- Lines a bolt hole in the root of a wooden rotor blade.
- Root: ash, 50 mm thick. A steel plate is bonded on each face with 0.15 mm of glue, and has a reamed 12.03 mm hole for the bolt.
- Bolt: 12 mm, close tolerance, across the root. It nips the joint with up to 10 kN.
- Two such holes lie in line, centred 17 and 57 mm from the wood's end.
- The plates carry the blade's pull of about 45 kN to the bolts; the wood must not take any of it here.
- The nip must neither crush the wood nor squeeze out the glue.
- Damp and rain are possible, and the part can't be inspected later.
- 240 a year: two per blade, four blades.

The bush is a distance piece. Its length of 50.3 mm is the wood plus two glue lines, so the plates land on its ends and the glue keeps its 0.15 mm under the bolt's full 10 kN.

The bore is 12.1 mm, wider than the plates' reamed holes. The bolt therefore bears on the plates and not on the bush, and no pull reaches the wood.

Outside it is 17.9 mm, for an 18 mm hole with a thin film of glue. That leaves 8 mm of wood between the first hole and the end. Inside the chamfers each end face has 88 mm², and 10 kN puts 113 MPa on it, below the 200 or so at which 304 yields. That point comes at about 18 kN, and a 12 mm bolt can pull well beyond it, so the bolt must be tightened to a set torque that keeps the nip within 10 kN. Stainless steel suits a place that may get damp and can't be looked at. It is turned from bar, with chamfers of 0.6 mm outside and 0.4 inside.

The model, in CadQuery:

```python
"""Blade bush."""

import cadquery as cq

GLUE_LINE = 0.15  # thickness of a bond

ROOT_HALF = 25
BUSH_D, BUSH_HALF = 18, ROOT_HALF + GLUE_LINE  # the bushes keep the doublers apart, and so set the glue lines

result = (
    cq.Workplane("XY")
    .circle((BUSH_D - 0.1) / 2)
    .circle(12.1 / 2)
    .extrude(BUSH_HALF, both=True)
    .edges("%CIRCLE")
    .edges(cq.selectors.RadiusNthSelector(0))
    .chamfer(0.4)
    .edges("%CIRCLE")
    .edges(cq.selectors.RadiusNthSelector(-1))
    .chamfer(0.6)
)
```
